- The fixed hook that a lever's claw pulls on to draw a server tray home; one inside each side wall.
- Datum: wall's front edge y 0, floor underside z 0, wall's inner face x 0, counted inward.
- Claw: 12 high, z 96.6 to 108.6. At home its front face is at y 5.4, and it reaches from x 7.8 out through a window in the wall (y 5 to 16, z 95.9 to 109.3). It swings in from behind.
- Pull: up to 590 N toward the front.
- The wall, 1.21 thick, has countersunk holes for M3 screws at y 22 and 36, z 112.8.
- Room: x 0 to 7.2; nothing above z 116.8.
- Left and right walls are mirror images. 2,000 a year.

The claw needs a finger in front of it and free space behind. The piece is therefore an L: an arm above the window, 41 long and 7 high, with a finger hanging down 13.4 mm at its front end.

The finger is the weak section. It is 5 deep and 6.35 thick, so its modulus is 6.35 × 5² / 6 = 26.5 mm³. With 590 N at mid-height, 6.7 mm below the arm, the stress is 149 MPa. Stainless 304 yields at about 205.

I cut it by laser from 6.35 mm plate, drill and tap two M3 threads right through, and tumble it. Being flat, with threads open at both faces, it fits either wall when turned over.

The finger's rear face is at y 5, 0.4 mm ahead of the claw at home. All corners have a 1 mm radius, which also eases the stress at the finger's root.

The part in OpenSCAD (millimetres):

```openscad
/* Keeper. y and z are counted as in the brief; x 0 is the middle of the plate's thickness, 3.175 from the wall's inner face. */

$fn = 96;
eps = 0.01;

T = 1.21;
SHELF_Z = 94;
SIDES = [-1, 1];
TRAY_TOP = SHELF_Z - T - 0.4;
DRIVE_Z = 114;
LEVER_Z = (TRAY_TOP + DRIVE_Z - T) / 2;
LEVER_H = 12;
// the window in the side wall that takes the tip of the lever's claw
KEEPER_YS = [5, 16];
KEEPER_ZS = [for (s = SIDES) LEVER_Z + s * (LEVER_H / 2 + 0.7)];
KEEPER_T = 6.35;
KEEPER_L = 41;
KEEPER_ARM = 7;
KEEPER_SCREWS = [for (y = [22, 36]) [y, KEEPER_ZS[1] + KEEPER_ARM / 2]];
KEEPER_R = 1;

// inside the side wall; the lever's claw pulls on its finger
module keeper_blank() {
    low = KEEPER_ZS[0];
    high = KEEPER_ZS[1];
    finger = KEEPER_YS[0];
    rotate([90, 0, 90])
        linear_extrude(height = KEEPER_T, center = true)
            // rounds the outer corners and the inner one
            offset(r = -KEEPER_R)
                offset(r = 2 * KEEPER_R)
                    offset(delta = -KEEPER_R)
                        polygon([
                            [0, low],
                            [finger, low],
                            [finger, high],
                            [KEEPER_L, high],
                            [KEEPER_L, high + KEEPER_ARM],
                            [0, high + KEEPER_ARM]
                        ]);
}

difference() {
    keeper_blank();
    for (p = KEEPER_SCREWS)
        translate([0, p[0], p[1]])
            rotate([0, 90, 0])
                cylinder(d = 3, h = KEEPER_T + 2 * eps, center = true);
}
```
